Two of the three AA cells in a toy puppy are joined in series at the rear wall of the battery bay. Seen from the cells, with the datum midway between their axes, which are 15 mm apart, one cell shows its plus pole 7.5 mm to the left and the other its minus pole 7.5 mm to the right. The joining piece is pushed up from below into a plastic slot, 28.6 mm wide, for strip of 0.3 mm; the slot's roof is 7.4 mm above the axes. The opposite contacts are backed by a wall 58 mm away and stand 0.65 mm off it at a plus pole. Cells are up to 50.5 mm long, are loaded from below and draw up to 1 A. Make 100,000 a year.

The piece must conduct, spring and hold itself, so I make all of it from one 0.3 mm strip of stainless spring steel 301, nickel plated for a better contact, and stamp it in a die.

The plate is 28.7 mm wide, a light press in the slot. Barbs on both edges stand out another 0.2 mm and bite into the plastic, so no screw or glue is needed.

At the plus pole a dimple, 4 mm wide and 0.35 mm high, gives a definite point of contact. Beside the longest cell, 58 − 50.5 − 0.65 = 6.85 mm remains at the minus pole. A leaf 6 mm wide fills it: it leaves the plate's lower edge, folds back round a 2.7 mm radius and rises to the middle of the cell. The round fold faces down, so a cell pushed in from below slides over it without catching. The leaf should press with 2.5 to 7 N from the shortest to the longest cell, an estimate still to be tested.

The leaf is drawn free, as the die leaves it. Folded through 168° round a radius of 2.5 mm, its tip would stand only 7.06 mm off the wall, where a 50.3 mm cell holds it. Stamped so, it would yield just 0.2 mm to the longest cell and fall 0.8 mm short of one of 49.5 mm, which breaks the circuit. So I open the fold by 12°: through 156°, round a radius of 2.7 mm, the leaf stands 8.7 mm off the wall. It then yields 8.7 − 6.85 = 1.85 mm to the longest cell and still 0.85 mm to one of 49.5 mm.

The model, in OpenSCAD:

```openscad
// Rear bridge contact, its leaf drawn free, as it is stamped. The origin lies on the wall, midway between the cells' axes; y points up and z toward the cells.

$fn = 96;
eps = 0.01;

TIGHT = 0.09;
CELL_PITCH = 15;
STRIP = 0.3;
CONTACT_WIDE = 13.6;
CONTACT_Y = [-3.8, 7.3];
DIMPLE = [4, 0.35];
BARB = 0.2;
BARB_Y = [4.9, 6.2];
LEAF_WIDE = 6;
LEAF_R = 2.7;
LEAF_ANGLE = 156;  // a 50.3 mm cell closes it to 168
LEAF_LONG = 7.3;
LEAF_ROOT_Y = -4.7;
CORNER_R = 0.6;
ARC_STEPS = 48;

half = (CONTACT_WIDE + CELL_PITCH + TIGHT) / 2;

// A point of the leaf's bend, as [y, z], at the fraction f of its turn.
function around(r, f) =
    [LEAF_ROOT_Y - r * sin(LEAF_ANGLE * f), STRIP + LEAF_R - r * cos(LEAF_ANGLE * f)];

module leaf() {
    run = LEAF_LONG * [-cos(LEAF_ANGLE), sin(LEAF_ANGLE)];
    inner = [for (i = [0:ARC_STEPS]) around(LEAF_R, i / ARC_STEPS)];
    outer = [for (i = [ARC_STEPS:-1:0]) around(LEAF_R + STRIP, i / ARC_STEPS)];
    translate([-LEAF_WIDE / 2, 0, 0])
        rotate([90, 0, 90])
            linear_extrude(LEAF_WIDE)
                polygon(concat(
                    inner,
                    [inner[ARC_STEPS] + run, outer[0] + run],
                    outer,
                    [[0, 0], [0, STRIP]]
                ));
}

module dimple(low) {
    r = DIMPLE[0] / 2;
    rotate_extrude()
        polygon([
            [0, low - eps],
            [r + DIMPLE[1], low - eps],
            [r + DIMPLE[1], low],
            [r, low + DIMPLE[1]],
            [0, low + DIMPLE[1]]
        ]);
}

module plate() {
    linear_extrude(STRIP) {
        translate([0, (CONTACT_Y[0] + CONTACT_Y[1]) / 2])
            offset(r = CORNER_R)
                square([2 * (half - CORNER_R), CONTACT_Y[1] - CONTACT_Y[0] - 2 * CORNER_R], center = true);
        polygon([
            [-half - BARB, BARB_Y[0]],
            [half + BARB, BARB_Y[0]],
            [half, BARB_Y[1]],
            [-half, BARB_Y[1]]
        ]);
    }
}

difference() {
    union() {
        plate();
        translate([-CELL_PITCH / 2, 0, 0]) dimple(STRIP);
        translate([CELL_PITCH / 2, 0, 0]) leaf();
    }
    translate([-CELL_PITCH / 2, 0, 0]) dimple(0);
}
```
